Mist rises from a chamber through the robot's lid to a removable nozzle. This part is the duct between them.

Heights are from the chamber's roof. The roof has a 66 mm hole inside a raised socket of 76 mm bore, 11.5 mm deep. The lid lies from 50.5 to 54.5 mm; its rubber grommet fits an 84 mm pipe, and its lip hangs 3 mm below the lid. At 105.5 mm the nozzle's shoulder, 84 mm across, sits on top of the duct; its spigot reaches 12 mm down into a 76 mm bore and carries an O-ring.

The bottom joint needs an O-ring too, 70 × 3 mm, and must come apart by hand when the chamber is serviced. But the duct must not come up when someone pulls off the nozzle. The lid must lift off over it. Condensate has to run back into the chamber. Disinfectant mist throughout; 200 a year.

All the joints are round and concentric, so the duct is turned and bored from hollow PVC rod, which resists the mist.

The foot is a 75.7 mm spigot, 12 mm long. Its groove squeezes the 3 mm O-ring to 2.65 mm, about 12%, so it seals yet a hand can part it. The wall left under the groove is 2.35 mm.

Above the foot a collar of 88 mm runs up to 46.5 mm, 1 mm below the grommet's lip. When the nozzle is pulled, the collar meets the lip and the duct stays. From there the outside is 84 mm, so the lid slides off over it.

Inside, the bore is 66 mm at the foot, like the roof's hole, and 76 mm above for the nozzle's spigot. A cone joins the two, so condensate runs down without a ledge to stand on. The upper wall is 4 mm. The top edge is chamfered inside for the nozzle's O-ring.

CAD program (FreeCAD, mm):

```python
"""Stem."""

import FreeCAD as App
import Part
from FreeCAD import Vector

MOULDED_WALL = 2.5
HOOD_TOP = 847
STEM_D = 84
STEM_SEAM = 904
TANK_PLATE_Z, TANK_PLATE_T = 672, 12
WET_DECK = TANK_PLATE_Z + TANK_PLATE_T
MIST_TRAY_H = 70
MIST_HOOD_H = 40
GASKET_FITTED = 2
LID_Z = HOOD_TOP + GASKET_FITTED
MIST_HOOD_Z = WET_DECK + MIST_TRAY_H + MOULDED_WALL + GASKET_FITTED
STEM_FOOT = MIST_HOOD_Z + MIST_HOOD_H
SPIGOT_D = 76
SPIGOT_L = 12
STEM_BORE = 66
ORING_FITTED = 2.65


def spigot(d):
    """From its end: a spigot for a bore of d, with a lead-in and a groove that squeezes its O-ring lightly enough for a hand to pull it."""
    r, root = d / 2 - 0.15, d / 2 - ORING_FITTED
    return [(r - 1, 0), (r, 1), (r, 4), (root, 4), (root, 8), (r, 8), (r, SPIGOT_L)]


STEM_H, STEM_COLLAR = STEM_SEAM - STEM_FOOT, LID_Z - STEM_FOOT - 4
STEM_OUTSIDE = spigot(SPIGOT_D) + [(STEM_D / 2 + 2, SPIGOT_L), (STEM_D / 2 + 2, STEM_COLLAR), (STEM_D / 2, STEM_COLLAR), (STEM_D / 2, STEM_H - 0.8), (STEM_D / 2 - 0.8, STEM_H)]
STEM_INSIDE = [(STEM_BORE / 2, 0), (STEM_BORE / 2, 16), (SPIGOT_D / 2, 22), (SPIGOT_D / 2, STEM_H - 2), (SPIGOT_D / 2 + 0.8, STEM_H)]
profile = STEM_OUTSIDE + STEM_INSIDE[::-1]

points = [Vector(x, 0, z) for x, z in profile]
face = Part.Face(Part.makePolygon(points + points[:1]))
body = face.revolve(Vector(0, 0, 0), Vector(0, 0, 1), 360)

result = body
Part.show(result)
```
